- Closes the top of a van's 400 V battery against water and dust.
- Datum: road under the front axle; x rearward, y across, z up.
- It lies on an aluminium frame of 40 mm wide rails, x 600–2,400, y ±700, top at z 385. A middle rail at y 0 has the same height.
- M6 threads in the frame: along y ±680, eleven a side from x 650 to 2,350, 170 mm apart; along x 620 and 2,380, seven each from y -510 to 510, 170 mm apart.
- Brackets along both sides rise to z 388, with inner faces at y ±700.
- The van's frame is above, from z 400.
- Nothing rests on the lid. It must come off for repair and seal again.
- Road spray from the wheels, -30 to 60 °C.
- 2,000 a year.

There are only 15 mm between the battery's frame and the van's. A flat sheet uses the least of it: up to 3 mm of squeezed sealing cord, 1.5 mm of lid and a 4.6 mm screw head end at z 394, which leaves 6 mm.

The sheet is 5052-H32, which resists salt and matches the frame's expansion. It weighs 1.80 × 1.40 m × 1.5 mm × 2.7 = 10 kg, where steel of the same thickness would weigh about 30 kg. The middle rail halves the free span to 640 mm, so no ribs are needed.

The blank is laser cut with its 36 holes and stays flat, so it lies evenly on a soft butyl cord that can be renewed after a repair. The holes are 7 mm for M6, because 36 screws must all find their threads. The lid is 1,398 mm wide, 1 mm short of the bracket at each side, so it drops straight in. Its corners are rounded to 8 mm.

The part in CadQuery (millimetres):

```python
"""Battery lid. x and y are the van's; z 0 is the top of the battery's frame, z 385 in the van."""

import cadquery as cq


def grid(xs, ys):
    return [(x, y) for y in ys for x in xs]


PACK_FRONT = 600
PACK_REAR = 2400
PACK_HALF = 700
PACK_TUBE = (40, 180, 3)
PACK_LID = 1.5
PACK_RAIL_Y = PACK_HALF - PACK_TUBE[0] / 2
LID_SCREWS, END_SCREWS = range(650, 2351, 170), range(-510, 511, 170)
LID_HOLES = [
    *grid(LID_SCREWS, (PACK_RAIL_Y, -PACK_RAIL_Y)),
    *grid((PACK_FRONT + PACK_TUBE[0] / 2, PACK_REAR - PACK_TUBE[0] / 2), END_SCREWS),
]


def make_battery_lid():
    return (
        cq.Workplane("XY")
        .center((PACK_FRONT + PACK_REAR) / 2, 0)
        .rect(PACK_REAR - PACK_FRONT, 2 * (PACK_HALF - 1))
        .extrude(PACK_LID)
        .edges("|Z")
        .fillet(8)
        .faces(">Z")
        .workplane(origin=(0, 0, 0))
        .pushPoints(LID_HOLES)
        .hole(7)
    )


result = make_battery_lid()
```
